Behind this cover are the screws of a drive wheel. A fitter takes it off with a hex key, straight outward, while the vehicle's shell stays on.

Heights are from the floor; lengths are from the axle, plus to the rear. The cover lies on a steel side rail that runs from -225 to +225 and from height 30 to 90, with M4 threads at -140 and +140, at heights 48 and 78. The shell stands 10 to 11.5 mm further out than the rail. Its opening reaches up to 110, from -246 to +167. At the shell's foot, at height 50, it runs from -278 to +205, and the ends between are straight and slanted. Nothing may hang below 25.

The same part should fit left and right. It sees dust, shoes and the odd knock from a box. 600 a year.

To come straight off, the cover has to be smaller than the shell's opening. It is a flat sheet of 1.5 mm DC01, laser cut and powder coated; the rail behind it takes the knocks up to height 90.

At the rear its edge follows the opening's slant with a gap of 1.3 to 2.1, and the top stops at 108.5, 1.5 under the shell. Below the shell's foot the edge runs straight down to 30, level with the rail's underside. At the front it ends with the rail at -225, which leaves an open gap of 21 or more to the shell. Corners are R4.

Four 4.5 mm holes match the rail's threads. The sheet is flat, so the same piece fits the other side with its other face outward. It still has to be painted on both faces.

The part in CadQuery (millimetres):

```python
"""Side cover. Lies within the shell's side opening, so that it comes straight off for a wheel change."""

import cadquery as cq

THIN = 1.5
CLEAR = {3: 3.4, 4: 4.5, 5: 5.5, 6: 6.6, 8: 9, 10: 11}
SHELL_Z0 = 50
ARCH_Z = 110
ARCH_REAR = (167, 205)
COVER_GAP = 1.5
COVER_SCREWS = [(y, z) for y in (-140, 140) for z in (48, 78)]
REAR_END = 225
BASE_Z = 30

top, foot = (y - COVER_GAP for y in ARCH_REAR)
cover = (
    cq.Workplane("XY")
    .polyline([
        (-REAR_END, BASE_Z),
        (foot, BASE_Z),
        (foot, SHELL_Z0),
        (top, ARCH_Z - COVER_GAP),
        (-REAR_END, ARCH_Z - COVER_GAP),
    ])
    .close()
    .extrude(THIN)
    .edges("|Z")
    .fillet(4)
    .faces(">Z")
    .workplane(origin=(0, 0, 0))
    .pushPoints(COVER_SCREWS)
    .hole(CLEAR[4])
)

result = cover
```
